Please draw the link from which one rear corner of a robot's lift hangs. Its upper pin is fixed in a frame wall and its lower pin in a lug of the lift, 68 straight below.

Both pins are 25 in diameter and turn in composite bushes of 28 outside, 10 long, with a flange 35 x 1.5. The upper pin comes from outboard and the lower from inboard. Their shoulders face each other 14.5 apart and keep the link between them, each running on a bush's flange; total side play should be about 0.5.

The link pulls with up to 2.6 kN in a hard stop and swings a few degrees as the chassis follows the floor. It gets no grease, in a dusty hall. There are two in each robot, so 600 a year.

Side play decides the thickness: 14.5 less two flanges of 1.5 and 0.5 of play leaves 11. The link is laser-cut from 12 mm S235 and faced on both sides to that size.

Each eye has its own bush, one flange on each face. The load then hangs almost in the link's own plane and hardly bends it. The bushes run dry, at 2,600/(25 x 10) = 10 MPa.

The outline is a plain strip, 60 wide and 122 long, with R22 corners. Beside a bore 32 x 11 mm of steel remains, so the pull makes only 7 MPa and mild steel is ample. The width gives the pressed bushes a stiff seat.

Both 28 bores are cut in one set-up, which keeps them parallel and 68 apart, and have 0.5 lead-ins for pressing. Zinc plating protects the rest.

The part in FreeCAD (millimetres):

```python
"""Swing link. Both eyes have a bush, so the load hangs in the link's own plane; the lower one is at the origin."""

import FreeCAD as App
import Part
from FreeCAD import Vector

LEAD_IN = 0.5
FACING = 1  # what is milled off rolled plate where a flange bears on it
PLATE = 12
SIDE_T = PLATE - FACING  # side walls, swing links and lugs are faced on both sides
LINK_L = 68
EYE_R = 30
LINK_EYES = [(0, 0), (0, LINK_L)]
BUSH_D = 28


def mouths(piece, *sizes):
    """The edges of the bores of these diameters, for their lead-in chamfers."""
    return [e for e in piece.Edges
            if isinstance(e.Curve, Part.Circle) and round(2 * e.Curve.Radius, 2) in sizes and e.isClosed()]


link = Part.makeBox(2 * EYE_R, LINK_L + 2 * (EYE_R - 3), SIDE_T, Vector(-EYE_R, -EYE_R + 3, 0))
link = link.makeFillet(22, [e for e in link.Edges if e.BoundBox.ZLength > SIDE_T / 2])
for u, v in LINK_EYES:
    link = link.cut(Part.makeCylinder(BUSH_D / 2, SIDE_T + 2, Vector(u, v, -1)))
link = link.makeChamfer(LEAD_IN, mouths(link, BUSH_D))

result = link
Part.show(result)
```
